- The dark front of a robot's control console. It frames a touch screen and a boarding pass reader and hides their edges.
- Datum: the centre of the console tray's recess, which is 455 x 208 mm and 3 mm deep, with a ledge 4.5 mm wide all round.
- Touch screen: 312 x 184 mm over its glass, picture 294 x 165 mm, centred 36 mm left. Its glass is level with the ledge.
- Reader: 66 x 54 mm, centred 172 mm right and 30 mm up, also level with the ledge. It needs a clear field of 56 x 44 mm.
- Fingers must reach the screen's own glass.
- The surface should look like one sheet with the screen, and sit flush with the tray.
- Held in the tray by double-sided foam tape, without screws.
- Wiped daily with a damp cloth.
- 100 a year.

A glossy black surface that matches a screen comes ready-made as acrylic sheet. A 3 mm sheet fills the recess by itself and leaves no room for the tape: on 1 mm foam tape it stands 1 mm proud of the tray. This sheet is therefore 2 mm thick, which comes flush on that tape. The same tape, 3 mm wide, also goes round both windows and closes the gap over screen and reader. Laser cutting makes the whole piece in one pass and leaves clean edges, with no tool to pay for.

Outside it measures 454 x 207 mm with 6 mm corners, which leaves half a millimetre all round in the tray. The ledge carries its rim.

Both windows are 1.2 mm larger on each side than what they frame, so a slightly shifted screen doesn't lose part of its picture. The larger one, 296.4 x 167.4 mm, still laps the screen's glass by about 8 mm and hides its border. The reader's window laps its case by 3.8 mm. Corners of 2 mm keep cracks from starting there.

The narrowest strip, above and below the screen, is 19.8 mm wide, and 30.6 mm remain between the windows.

The part in build123d (millimetres):

```python
"""Console bezel. Gloss black acrylic; it laps the touch screen's own glass, which the finger reaches through its window."""

from build123d import *

SHEET_T = 2
FOAM_T = 1  # tape between the tray's ledge, at z = 0, and the sheet
BEZEL_R = 6
PICTURE_GAP = 1.2
CONSOLE_BEZEL = (454, 207)
TOUCH_X = -36
TOUCH_SCREEN = (294, 165)
READER_AT = (172, 30)
READER_WINDOW = (56, 44)

with BuildPart() as bezel:
    with BuildSketch(Plane.XY.offset(FOAM_T)):
        RectangleRounded(*CONSOLE_BEZEL, BEZEL_R)
        for at, (wide, high) in (((TOUCH_X, 0), TOUCH_SCREEN), (READER_AT, READER_WINDOW)):
            with Locations(at):
                RectangleRounded(wide + 2 * PICTURE_GAP, high + 2 * PICTURE_GAP, 2, mode=Mode.SUBTRACT)
    extrude(amount=SHEET_T)

result = bezel.part
```
